The base is the fixed foot of a six-axis robot arm that works in coolant mist; 3,000 are needed a year. From the swivel axis and the pedestal's top (z = 0, front +y), eight M20 threads lie at (±265, ±205) and (±205, ±265), the swivel reducer's 380 mm carrier sits at z = 170 with sixteen M16 screws on a 320 mm circle, a 95 mm cable pipe enters 38 mm below it, and a connector panel closes the rear at y = −437, with hand access wanted from both sides. A stop lever 38 mm thick swings on a 40 mm pin along y at x = 0, z = 212, centred on y = −330, and can load it with 150 kN, while the arm tips the base with 11.5 kN m at rest and the turret sweeps everything above z = 272 out to 380 mm. The reducer's case turns with it, and sweeps everything above z = 205 out to 250 mm from the axis.

A hollow body with pads, a cable tunnel and a stop post suits a sand casting. Ductile iron is chosen because the post may be overloaded: it yields where grey iron would crack.

- **Feet:** four milled pads touch the pedestal, each with two of the bolts. The rest stands 6 mm clear, so only the pads need facing. Left open, this gap lets coolant mist into the drum, which is open below, and on to the cables and the back of the connector panel. So a ring of closed-cell NBR foam, 470 mm inside, 500 mm outside and 9 mm thick, is glued under the drum's rim before the base is bolted down, which squeezes it to 6 mm.
- **Reducer seat:** the roof is 38 mm thick. The M16 threads go 26 mm deep and their drill stops short of the cable room.
- **Drum:** its wall is about 16 mm and leads the load down to the pads.
- **Stop post:** a milled slot of 39.5 mm leaves the lever 0.7 mm a side. The two cheeks hold the pin over about 58 mm, so 150 kN presses with 150,000 / (40 · 58) = 65 MPa.
- **Access:** windows of 250 × 76 mm in both sides let a hand reach the cables.

The model, in CadQuery:

```python
"""Base."""

import math
import cadquery as cq

SHEET = 3.04
DRAFT = 1.5
STOCK = 3  # on cast faces that are machined
LEAD_IN = 0.5
SEAL_LEAD_IN = (1, 30)  # of a bore that a seal enters: on the radius, and its angle, which is the finest chamfer mill's
PLAY = 0.06
PITCH = {3: 0.5, 4: 0.7, 5: 0.8, 6: 1, 8: 1.25, 10: 1.5, 12: 1.75, 16: 2, 20: 2.5, 24: 3}


def corners(x, y):
    return [(x, y), (-x, y), (-x, -y), (x, -y)]


def level(z, x=0, y=0):
    return cq.Workplane("XY", origin=(x, y, z))


def down(z, x=0, y=0):
    return cq.Workplane(cq.Plane((x, y, z), (1, 0, 0), (0, 0, -1)))


SWIVEL_CARRIER_D = 380
SWIVEL_Z = 170
BUSH_D = 40
TIE_THICK = 4.76  # bears a hand's 200 N at its tip
BASE_PARTING = 6  # also the gap above the pedestal; a foam ring, 470 x 500 x 9, is glued under the drum's rim and keeps mist out
BASE_SLAB, BASE_SIDE, BASE_TUNNEL = (610, 670, 46), (320, 170, 176), (320, 166)  # wide, long, high; half sizes and height; wide, high
BASE_DRUM = [(0, BASE_PARTING), (250, BASE_PARTING), (245, 198, 6), (232, 198, 3), (230, 168, 4), (200, 168, 3), (198, 181), (187, 181), (186, 173), (0, 173)]
BASE_ROOM = [(0, -30), (233, -30), (231, 150, 14), (196, 150, 8), (184, 132, 6), (44, 132), (44, 215), (0, 215)]
BASE_PADS, BASE_PAD = corners(235, 240), 130
BASE_SCREWS = corners(265, 205) + corners(205, 265)  # M20
PANEL_Y, BOX_DEEP = -437, 108
PANEL = cq.Plane.named("XZ", (0, PANEL_Y, 0))  # its x and y are the base's x and z
PANEL_OUTLINE = [(-273, BASE_PARTING), (273, BASE_PARTING), (268, 208, 14), (90, 208, 8), (84, 166, 8), (-84, 166, 8), (-90, 208, 8), (-268, 208, 14)]
BOX_ROOM = [(-252, 22, 10), (252, 22, 10), (250, 190, 10), (106, 190, 10), (102, 148, 10), (-102, 148, 10), (-106, 190, 10), (-250, 190, 10)]
FUNNEL, FUNNEL_ROOM = [(-268, -338), (268, -338), (140, -234), (-140, -234)], [(-248, -400), (248, -400), (248, -342), (132, -248), (-132, -248), (-248, -342)]
EARTH_AT, EARTH_BOSS_D = cq.Plane.named("XZ", (-215, PANEL_Y + BOX_DEEP - 17, 168)), 22  # a bare face
FLOOR_EARTH_AT = cq.Plane((272.3, -405, 36), (0, 1, 0), (40, 0, 1))  # for the cell's earth lead
PANEL_SCREWS = [(s * x, z) for s in (-1, 1) for x, z in ((262, 30), (258, 185), (60, 157))]
SIDE_FACES = [cq.Plane((s * BASE_SIDE[0], 0, 94), (0, s, 0), (s, 0, 0)) for s in (1, -1)]
SIDE_WINDOW = (250, 76)
SIDE_SCREWS = corners(142, 60)
STOP_POST, STOP_PLINTH = (0, -323, 100, 118, 266), (0, -310, 190, 146, 180)  # x, y, wide, deep, top
STOPPER_Y, STOPPER_Z = -310, 212
STOPPER_HUB = 35
STOPPER_THICK = 38.1
STOPPER_PLAY = 0.7
STOPPER_GAP = STOPPER_THICK + 2 * STOPPER_PLAY
STOPPER_PIN_AT = cq.Plane.named("XZ", (0, STOPPER_Y - 68, STOPPER_Z))
DRAIN_Z = 157  # the swivel's grease leaves under its reducer, by a channel and a drilling in a rib
BASE_OUTLET = cq.Plane((0, 246, DRAIN_Z), (1, 0, 0), (0, 1, 0))
BASE_TIE = cq.Plane((0, -160, 132), (0, -1, 0), (0, 0, -1))
BASE_CLAMP_HOLES = [(-120, 300), (120, 300), (-281, -314), (281, -314)]  # hold it on the router


def outline(work, points):
    """A wire through (x, y) or (x, y, radius) corners."""
    for before, here, after in zip(points[-1:] + points[:-1], points, points[1:] + points[:1]):
        p = cq.Vector(*here[:2])
        a = (cq.Vector(*before[:2]) - p).normalized()
        b = (cq.Vector(*after[:2]) - p).normalized()
        half = a.getAngle(b) / 2
        r = here[2] if len(here) > 2 else 0
        start, end = p + a * (r / math.tan(half)), p + b * (r / math.tan(half))
        work = work.moveTo(start.x, start.y) if here is points[0] else work.lineTo(start.x, start.y)
        if r:
            middle = p + (a + b).normalized() * (r / math.sin(half) - r)
            work = work.threePointArc((middle.x, middle.y), (end.x, end.y))
    return work.close()


def oblong(work, wide, high, r=0):
    return outline(work, [(*p, r) for p in corners(wide / 2, high / 2)])


def turn(profile):
    return outline(cq.Workplane("XZ"), profile).revolve(360, (0, 0, 0), (0, 1, 0))


def drafted(wire, high, edge=0, draft=DRAFT):
    """A wire drawn up with draft, its top edge rounded."""
    solid = wire.extrude(high, taper=draft)
    return solid.faces(">Z").edges().fillet(edge) if edge else solid


def spun(mouths, profile):
    """The solids of an (r, z) profile about the z of each mouth."""
    tool = turn(profile).val()
    return mouths.eachpoint(lambda at: tool.moved(at), True)


def seat(mouths, d, depth, lead_in=(LEAD_IN, 45)):
    r, (wide, angle) = d / 2, lead_in
    return spun(mouths, [(0, -depth), (r, -depth), (r, -wide / math.tan(math.radians(angle))), (r + wide, 0), (r + wide, 1), (0, 1)])


def drilled(mouths, d, depth):
    return spun(mouths, [(0, -depth - 0.3 * d), (d / 2, -depth), (d / 2, STOCK), (0, STOCK)])


def tapped(mouths, d, depth, fine=0, passage=0):
    """fine: a fine pitch; passage: how far the drill goes on."""
    pitch = fine or PITCH[d]
    pilot, deep = round(d - pitch + 0.001, 1), passage or depth + 3 * pitch
    return spun(mouths, [(0, -deep - 0.3 * pilot), (pilot / 2, -deep), (pilot / 2, -depth), (d / 2, -depth), (d / 2, STOCK), (0, STOCK)])


def screw_holes(mouths, m, length, grip):
    """Tapped for like cap screws. grip: what they pass before their thread."""
    return tapped(mouths, m, math.ceil(length - grip + 1.6 * PITCH[m]))


def base_skin():
    floor = BASE_PARTING
    skin = drafted(oblong(level(floor), *BASE_SLAB[:2], 24), BASE_SLAB[2] - floor, 5)
    skin = skin.union(turn(BASE_DRUM))
    skin = skin.union(drafted(oblong(level(floor), 2 * BASE_SIDE[0] + 11, 2 * BASE_SIDE[1], 14), BASE_SIDE[2] - floor, 8, 1.2))
    skin = skin.union(drafted(oblong(level(floor, 0, -260), BASE_TUNNEL[0], 200, 12), BASE_TUNNEL[1] - floor, 6))
    skin = skin.union(drafted(outline(level(floor), FUNNEL), BASE_TUNNEL[1] - 1 - floor, 6))
    box = outline(cq.Workplane(PANEL).workplane(offset=STOCK), PANEL_OUTLINE).extrude(-2 * BOX_DEEP)
    skin = skin.union(box.intersect(drafted(oblong(level(floor, 0, PANEL_Y), BASE_SLAB[0], 2 * BOX_DEEP + 16), STOP_POST[4])))
    for x, y, wide, deep, top in (STOP_PLINTH, STOP_POST):
        skin = skin.union(drafted(oblong(level(BASE_TUNNEL[1] - 5, x, y), wide, deep, 8), top - BASE_TUNNEL[1] + 5, 3))
    slot = down(STOP_POST[4], 0, STOPPER_Y - STOPPER_GAP / 2)
    skin = skin.cut(drafted(oblong(slot, STOP_PLINTH[2], STOPPER_GAP - 2 * STOCK), STOP_POST[4] - STOP_PLINTH[4]))
    for x, y in BASE_PADS:
        skin = skin.union(drafted(oblong(down(floor, x, y), BASE_PAD, BASE_PAD, 20), floor, draft=5))
    return skin


def base_room():
    room = (
        turn(BASE_ROOM)
        .union(outline(cq.Workplane(PANEL).workplane(offset=20), BOX_ROOM).extrude(-BOX_DEEP - 6))
        .union(oblong(cq.Workplane("XZ", origin=(0, PANEL_Y + 40, 82)), BASE_TUNNEL[0] - 40, 116, 14).extrude(-224))
        .union(outline(level(26), FUNNEL_ROOM).extrude(120))
        .cut(oblong(level(DRAIN_Z, 0, 205), 28, 80).extrude(-15))
        .cut(cq.Workplane(EARTH_AT).circle(EARTH_BOSS_D / 2).extrude(STOCK, both=True))
    )
    for face in SIDE_FACES:
        side = cq.Workplane(face)
        room = (
            room.union(oblong(side.workplane(offset=20), *SIDE_WINDOW, 14).extrude(-50))
            .union(oblong(side.workplane(offset=-18), 2 * BASE_SIDE[1] - 40, 136, 16).extrude(-52))
            .union(oblong(side.workplane(offset=-60).center(0, -14), 2 * BASE_SIDE[1] - 44, 100, 16).extrude(-110))
        )
    return room


base = base_skin().cut(base_room())

# milled
base = (
    base.cut(level(178).circle(398 / 2).circle(366 / 2).extrude(STOCK + 1))
    .cut(seat(level(178), SWIVEL_CARRIER_D + PLAY, 8))
    .cut(oblong(level(DRAIN_Z, 0, 104), 16, 88, 7).extrude(SWIVEL_Z - DRAIN_Z + 1))
    .cut(oblong(level(STOPPER_Z - STOPPER_HUB, 0, STOPPER_Y - STOPPER_GAP / 2), 156, STOPPER_GAP, 10).extrude(91))
    .cut(cq.Workplane(STOPPER_PIN_AT).circle(82 / 2).extrude(6))
    .cut(seat(cq.Workplane(STOPPER_PIN_AT), BUSH_D, 100))
    .cut(seat(level(SWIVEL_Z), 95, 40, SEAL_LEAD_IN))
    .cut(level(42).pushPoints(BASE_SCREWS).circle(33 / 2).extrude(7))
    .cut(oblong(cq.Workplane(PANEL).center(0, 106), 566, 224, 10).extrude(STOCK + 1))
    .cut(cq.Workplane(EARTH_AT).circle((EARTH_BOSS_D + 6) / 2).extrude(STOCK + 1))
)
for face in SIDE_FACES:
    base = base.cut(oblong(cq.Workplane(face), 360, 196, 10).extrude(9))

# drilled and tapped
base = (
    base.cut(drilled(level(BASE_SLAB[2]).pushPoints(BASE_CLAMP_HOLES), 9, 50))
    .cut(drilled(level(48).pushPoints(BASE_SCREWS), 22, 49))
    .cut(screw_holes(level(SWIVEL_Z).polarArray(320 / 2, 180 / 16, 360, 16), 16, 100, 78))
    .cut(screw_holes(level(SWIVEL_Z).polarArray(116 / 2, 180 / 4, 360, 4), 6, 20, 8))
    .cut(screw_holes(cq.Workplane(PANEL).pushPoints(PANEL_SCREWS), 6, 12, SHEET))
    .cut(screw_holes(cq.Workplane(EARTH_AT), 6, 10, 0.8))
    .cut(screw_holes(cq.Workplane(BASE_TIE).pushPoints([(-46, 0), (-24, 0)]), 6, 14, TIE_THICK))
    .cut(tapped(cq.Workplane(BASE_OUTLET), 10, 11, 1, 102))  # for a taper plug DIN 906, M10 x 1
    .cut(screw_holes(cq.Workplane(FLOOR_EARTH_AT), 8, 10, 0))
    .cut(screw_holes(cq.Workplane(STOPPER_PIN_AT).polarArray(60 / 2, 0, 360, 3), 6, 16, 4))
)
for face in SIDE_FACES:
    base = base.cut(screw_holes(cq.Workplane(face).pushPoints(SIDE_SCREWS), 6, 12, SHEET))

result = base
```
